Air cylinders lie in a store for months before use, and no dirt may get into their two ports. Each port needs a closure that the fitter pulls out by hand and throws away.

Depths are from the port's face:
- M5 x 0.8 thread, 4 mm of full thread, crests 4.2 mm across
- mouth countersunk to 5.6 mm
- flat floor at 6 mm, with a 1.2 mm air hole in its middle
- the face around the port is a flat land 10 mm wide

It must push in without a tool, survive handling in a carton, leave no shavings in the thread, and come out with a fingernail. There is no air pressure. It may stand up to 3 mm above the face. With two on each cylinder, 20,000 are needed a year, at the lowest price.

A throwaway piece at 20,000 a year suits injection moulding. LDPE is soft enough for the thread crests to press into it without cutting it.

The stem is 4.6 mm at the head with 1.5 degrees of draft, so the 4.2 mm crests bite up to about 0.16 mm a side. Its end narrows to 3.8 mm, which finds the port and stays clear of the hole below the thread.

The stem is 6.9 mm long and comes to rest on the port's floor at 6 mm. That holds the head 0.9 mm above the face, a gap for a fingernail. The head is 7.5 mm across and 0.9 thick, so it covers the mouth and stays within the land; the top is 1.8 mm above the face.

A tapered core, 2.2 mm at the open end, hollows the stem. It keeps the wall thin for moulding and lets the stem give as it goes in.

The model, in build123d:

```python
"""Port plug. A flat head on z = 0 over a hollow, tapered stem. With the plug pushed home, the port's face is at z = -0.9."""

from build123d import *

PORT_DEPTH = 6  # from the port's face to its floor, where the stem comes to rest
PLUG_HEAD_D, PLUG_HEAD_T = 7.5, 0.9
PLUG_GAP = 0.9
PLUG_STEM_D = 4.6  # the 4.2 crests of the M5 thread bite into it
PLUG_NOSE_D, PLUG_NOSE_LENGTH = 3.8, 4
PLUG_CORE_D = 2.2
PLUG_DRAFT = 1.5
PLUG_EDGE_R = 0.2
PLUG_STEM_LENGTH = PORT_DEPTH + PLUG_GAP


def half_section(*points):
    """A section to revolve about Z, from (diameter, z) points."""
    with BuildSketch(Plane.XZ) as section:
        Polygon(*[(d / 2, z) for d, z in points], align=None)
    return section.sketch


with BuildPart() as plug:
    with BuildSketch():
        Circle(PLUG_HEAD_D / 2)
    extrude(amount=PLUG_HEAD_T, taper=PLUG_DRAFT)
    fillet(plug.edges().sort_by(Axis.Z)[-1], PLUG_EDGE_R)
    with BuildSketch():
        Circle(PLUG_STEM_D / 2)
    extrude(amount=-PLUG_STEM_LENGTH, taper=PLUG_DRAFT)
    # Tapered nose, which finds the port and stays clear of the hole below the thread
    nose = [(PLUG_NOSE_D, -PLUG_STEM_LENGTH), (PLUG_STEM_D, -PLUG_STEM_LENGTH), (PLUG_STEM_D, PLUG_NOSE_LENGTH - PLUG_STEM_LENGTH)]
    revolve(half_section(*nose), Axis.Z, mode=Mode.SUBTRACT)
    with BuildSketch(Plane.XY.offset(-PLUG_STEM_LENGTH)):
        Circle(PLUG_CORE_D / 2)
    extrude(amount=PLUG_STEM_LENGTH, taper=PLUG_DRAFT, mode=Mode.SUBTRACT)

result = plug.part
```
